The camera housing on a field rover needs two side walls, and one piece should serve left and right by turning it round. Datum is the housing's middle, on top of its base; x runs out to the side, y to the rear.

The aluminium roof lies 207 mm up. It is 250 mm square with 22 mm cut off each corner, and the wall follows its outline. The back plate at the rear is 140 mm wide and fits between the walls' ends, 70 mm from the middle. The camera's nose at the front is 144 mm wide over its 2 mm cheeks, which butt on the wall's front face from 70 to 72 mm off the middle.

The side face takes two M16 cable glands at y = ±20, 182 mm up, and an M16 lamp at y = 45, 165 mm up. M4 screws enter the face at y = -55 and the rear corner's slant, both 24 mm up. These are the left wall's places; on the right they turn round with the piece, the lamp to y = -45 and the screws to y = 55 and the front corner's slant. The roof carries about 3 kg, at 3 g. Rain and dust. Ten a year.

Each wall wraps round two corners, so the choice is between welding five strips and folding one. Folding leaves only the seams to the neighbours. I take 2 mm aluminium 5052-H32, which bends without cracking and can be welded to the aluminium roof.

The blank is laser-cut with all its holes, then bent four times by 45 degrees with a 4 mm inside radius. That follows the roof's cut corners and ends 70 mm from the middle at front and rear.

Strength is no issue: 3 kg at 3 g puts under 50 N on each wall, and the bends stiffen it. The 2 mm are there for welding and for the M4 threads, which sit in pressed-in clinch nuts in 5.4 mm holes.

Glands and lamp get 16.3 mm holes. The glands lie evenly about the middle, so they keep their places when the piece is turned round.

The part in CadQuery (millimetres):

```python
"""Head side."""

import cadquery as cq

CLINCH = {4: (5.4, 7.9, 2), 6: (8.7, 11, 4)}  # hole, body, height
HEAD_W = 250
HEAD_CORNER = 22
HEAD_H = 207
HEAD_T = 2
HEAD_SOCKET = (-20, 182)
HEAD_LAMP = (-45, 165)
HEAD_SCREW_Y = 55
HEAD_SCREW_Z = 24
SNOUT_X = 70
LEFT = (1, 0, 0)


def pair(x, y=0):
    return [(-x, y), (x, y)]


HEAD_SIDE = [(SNOUT_X, -HEAD_W / 2), (HEAD_W / 2 - HEAD_CORNER, -HEAD_W / 2), (HEAD_W / 2, HEAD_CORNER - HEAD_W / 2),
             (HEAD_W / 2, HEAD_W / 2 - HEAD_CORNER), (HEAD_W / 2 - HEAD_CORNER, HEAD_W / 2), (SNOUT_X, HEAD_W / 2)]
HEAD_SCREWS = [
    cq.Plane(origin=(HEAD_W / 2, -HEAD_SCREW_Y, HEAD_SCREW_Z), normal=LEFT),
    cq.Plane(origin=((HEAD_W - HEAD_CORNER) / 2, (HEAD_W - HEAD_CORNER) / 2, HEAD_SCREW_Z), normal=(1, 1, 0)),
]  # in the side, in a corner


def make_head_side():
    side = (
        cq.Workplane("XY")
        .polyline(HEAD_SIDE).close()
        .extrude(HEAD_H)
        .edges("|Z and (not <X)").fillet(4 + HEAD_T)
        .faces("<X or <Z or >Z").shell(-HEAD_T)
    )
    side = side.cut(
        cq.Workplane("YZ")
        .pushPoints([*pair(*HEAD_SOCKET), (-HEAD_LAMP[0], HEAD_LAMP[1])])
        .circle(16.3 / 2)
        .extrude(HEAD_W)
    )
    for screw in HEAD_SCREWS:
        side = side.cut(cq.Workplane(screw).circle(CLINCH[4][0] / 2).extrude(-HEAD_T))
    return side


result = make_head_side()
```
